- Function: one of four magnets spaced along a soft catheter. An outside field turns it, and with it the catheter.
- Torque: at least 28 µN m in a 10 mT field across its moment. Mass at most 0.08 g, since the catheter hangs and its weight resists steering.
- Datum: the middle of this part, on the catheter's axis. The next magnets are centred 20 mm ahead and behind. Very soft silicone, 2 mm across, is cured onto its ends, and at least 6 mm of it must remain between magnets on the axis.
- Path: airways of 4 mm bore, curved to a radius of about 50 mm. The foremost magnet leads, bare.
- Each is magnetized at its own angle in one plane: 60, 40, 0 or -5° from the axis. Roll and direction must carry over from the magnetizer to the next mould, without a chance of reversal.
- Pull 2 N; dry; 120 a year.

Torque and mass both grow with volume, so the compound decides. Silicone of 30 Shore A with an equal mass of NdFeB powder has about 107 mT remanence at 1.85 g/cm³. A body 2 mm across and 13 mm long holds 38 mm³. That gives 3.3 mA m², or 33 µN m in 10 mT, at 0.071 g. It leaves 7 mm of soft rubber on the axis.

In a 50 mm curve, a stiff 13 mm departs from the centre line by 0.42 mm, within the 1 mm of room on each side.

Both ends are domes of R 1. They double the bond to 6.3 mm², and the foremost one is a blunt tip.

It is injected round two 0.33 mm pins that leave cross holes 5 mm apart. The same holes hold it in the magnetizing tray and in the next mould. The front hole is 0.4 mm off the axis, so on pins in a seat of its own shape the part fits one way only. At a hole, 2 N gives about 0.8 MPa.

CAD program (build123d, mm):

```python
"""Magnetic segment. A link, and the actuator of the joints behind it: silicone of 30 Shore A with its own mass of NdFeB powder.

The origin is the centre of the rear dome, on the axis and 5.5 mm behind the part's middle. X points to the catheter's tip, Y to the left, Z along the pins."""

from build123d import *

ROD_D = 2
SEGMENT_L = 11  # between its two domes
DOME_R = ROD_D / 2  # the last dome is the tip; the soft lengths cure round the others, on twice the rod's section
PIN_D = 0.33  # left by the guide pins that index a segment in both moulds and in the magnetizing tray
PIN_PITCH = 5
PIN_OFFSET = 0.4  # the front pin stands to the left, so a segment goes on its pins one way only


def pin_places():
    return Locations(((SEGMENT_L - PIN_PITCH) / 2, 0), ((SEGMENT_L + PIN_PITCH) / 2, PIN_OFFSET))


def segment_body():
    with BuildPart() as body:
        with BuildSketch():
            with Locations((SEGMENT_L / 2, 0)):
                SlotCenterToCenter(SEGMENT_L, 2 * DOME_R)
            split(bisect_by=Plane.ZX)
        revolve(axis=Axis.X)
    return body.part


with BuildPart() as segment:
    add(segment_body())
    with pin_places():
        Hole(PIN_D / 2)

result = segment.part
```
